The back of a delivery robot's body is a single cover that technicians remove from outside. It continues the front half's outline: radius 234 mm at height 240, 211 at 380, 201 at 520, 194 at 900. The front half ends 1.6 mm behind the robot's axis, in a tongue 1.4 mm thick and 4 mm long on the outside. Both halves begin at height 251, above a light ring whose top is at 244; a lidar looks out through the gap. They end 0.4 mm under the head, at a sloping plane that crosses the axis at height 858 and rises 10° towards the rear.

Behind it lie the following, as distances behind the axis and heights above the floor:
- four M4 nuts in metal faces at 165 mm, 76 mm to either side, heights 414 and 827;
- a 60 mm fan blowing 28 m³/h outward, height 440;
- a stop button with a 40 mm head that ends at 220 mm, height 803, to be struck by a palm;
- a key lock with a 23 mm head, seated at 191 mm, height 502;
- two 40 mm loudspeakers, 54 mm to either side, height 792.

Each flank also takes half of a 32 x 350 mm strip at height 584. Wiped daily; 3,000 a year.

Most of this cover is about reaching things that lie deeper than the skin. The screw faces are about 15 to 28 mm inside it, so I sink drafted wells down to them. The 3 mm floors are clamped directly against the metal, and short M4 screws will do.

The stop button gets a well of 54 mm with a 42 mm hole, and its head still stands about 24 mm proud for a palm. The lock's well is 34 mm wide, enough for fingers on a key.

The fan blows through fourteen slots of 26 x 4 mm and a 6 mm hole, 1,440 mm² in all. At 28 m³/h that is 5.4 m/s. The central hole is also where the moulding sprue is drilled out, so no gate mark remains. Five slots of 28 x 3 mm serve each loudspeaker.

The material is ABS, 3 mm thick. At the seam an inner tongue reaches under the front half's edge.

The model, in build123d:

```python
"""Rear shell."""

import functools
import math
from build123d import *

WALL = 3
SEAM = 0.4  # gap between neighbouring covers
BOND = 0.1  # each half's share of the 0.2 play between the lap's tongues
DRAFT = 1
ROOT_R = WALL / 2  # inside corners of the mouldings
FAR = 300  # beyond the skin on every side
BODY_Z0 = 251  # the lidar looks out between the ring's lit top and this edge
BODY_LINE = [(234, 240), (211, 380), (201, 520), (194, 900)]  # an arc, then a cone
SPLIT_Y, LAP = 2, 4  # half lap between front and rear covers
NECK_Z = 858
NECK_SLOPE = 10
STRIP_W, STRIP_L, STRIP_Z = 32, 350, 584
THIN = 2.5
BACK_Y = 165
BACK_SCREW_X = 76
BACK_SCREW_ZS = (414, 827)
STOP_Z = 803
SPEAKER_X = 54
SPEAKER_Z = 792
FAN_Z = 440
FAN_EYE = 6
STOP_OUT = 16
LOCK_Y = 191
LOCK_Z = 502
LOCK_HEAD = (23, 2.5)
CLEAR = {3: 3.4, 4: 4.5, 5: 5.5, 6: 6.6}
SIDES = (1, -1)
REAR = (0, 1, 0)


def sin(degrees):
    return math.sin(math.radians(degrees))


def cos(degrees):
    return math.cos(math.radians(degrees))


def tan(degrees):
    return math.tan(math.radians(degrees))


def facing(way, x, y, z):
    """A place whose z axis points the given way."""
    return Plane((x, y, z), x_dir=(0, 1, 0) if way[0] else (1, 0, 0), z_dir=way).location


NECK = Plane((0, 0, NECK_Z), x_dir=(1, 0, 0), z_dir=(0, -sin(NECK_SLOPE), cos(NECK_SLOPE)))
STOP_SEAT = facing(REAR, 0, BACK_Y, STOP_Z)
STOP_BUTTON = STOP_SEAT * Pos(0, 0, STOP_OUT) * Rot(0, 0, 90)
BACK_SEATS = [facing(REAR, s * BACK_SCREW_X, BACK_Y, z) for z in BACK_SCREW_ZS for s in SIDES]
LOCK = facing(REAR, 0, LOCK_Y, LOCK_Z) * Rot(0, 0, -135)
REAR_SHELL_WELLS = [*((at, 10, CLEAR[4]) for at in BACK_SEATS), (STOP_BUTTON * Pos(0, 0, 4), 54, 42), (LOCK * Pos(0, 0, 1), 34, LOCK_HEAD[0] + 3)]


def drill(places, d, reach=8):
    """Holes along each place's axis, reach to either side."""
    with Locations(*places):
        Cylinder(d / 2, 2 * reach, mode=Mode.SUBTRACT)


def taper(at, d, length, angle=DRAFT):
    """A drafted pin that stands on a place and widens along its axis."""
    return Solid.make_cone(d / 2, d / 2 + length * tan(angle), length, Plane(at))


def slab(y0, y1):
    """All that lies between two upright planes across the robot."""
    return Solid.make_box(2 * FAR, y1 - y0, 4 * FAR, Plane((-FAR, y0, 0)))


@functools.cache
def body_form(inset=0):
    foot, waist, chest, neck = [(r - inset, z) for r, z in BODY_LINE]
    with BuildPart() as form:
        with BuildSketch(Plane.YZ):
            with BuildLine():
                ThreePointArc(foot, waist, chest)
                Polyline(chest, neck, (0, neck[1]), (0, foot[1]), foot)
            make_face()
        revolve(axis=Axis.Z)
    return form.part


def side_slot(length, width, z, grow=0):
    """An upright slot with round ends through both flanks."""
    with BuildPart() as slot:
        with BuildSketch(Plane.YZ):
            with Locations((0, z)):
                SlotOverall(length + 2 * grow, width + 2 * grow, rotation=90)
        extrude(amount=FAR, both=True)
    return slot.part


def half_cover(form, front, z0, top):
    """The front or rear half of a skin, WALL thick; the rear one reaches in under the front one's edge."""
    with BuildPart() as cover:
        add(form() & (slab(-FAR, SPLIT_Y - SEAM) if front else slab(SPLIT_Y - LAP, FAR)))
        split(bisect_by=Plane.XY.offset(z0))
        split(bisect_by=top, keep=Keep.BOTTOM)
        add(form(WALL), mode=Mode.SUBTRACT)
    return cover.part


def sink_wells(cover, form, wells, draft):
    """Cups that reach in from the skin to a seat on the frame, rounded at the root, and at the floor where that is wide enough."""
    for at, bore, hole in wells:
        floor = at * Pos(0, 0, WALL)
        add(taper(at, bore + 2 * THIN, 60, draft) & form(WALL / 3))
        fillet(cover.edges(Select.NEW), ROOT_R)
        add(taper(floor, bore, 60, draft), mode=Mode.SUBTRACT)
        if bore - hole > 4 * ROOT_R:
            fillet(cover.faces().sort_by_distance(floor.position)[0].edges(), ROOT_R)
        drill([at], hole, WALL + 1)


with BuildPart() as shell:
    add(half_cover(body_form, False, BODY_Z0, NECK))
    add(slab(-FAR, SPLIT_Y) - body_form(WALL / 2 + BOND), mode=Mode.SUBTRACT)
    add(side_slot(STRIP_L, STRIP_W, STRIP_Z, SEAM), mode=Mode.SUBTRACT)
    sink_wells(shell, body_form, REAR_SHELL_WELLS, DRAFT)
    with BuildSketch(Plane.XZ):  # slots for the fan's air and the speakers
        with Locations((0, FAN_Z)):
            Circle(FAN_EYE / 2)  # the sprue is drilled out here
            with GridLocations(42, 8, 2, 7):
                SlotOverall(26, 4)
        with Locations(*[(s * SPEAKER_X, SPEAKER_Z - 2) for s in SIDES]), GridLocations(0, 7, 1, 5):
            SlotOverall(28, 3)
    extrude(amount=-FAR, mode=Mode.SUBTRACT)

result = shell.part
```
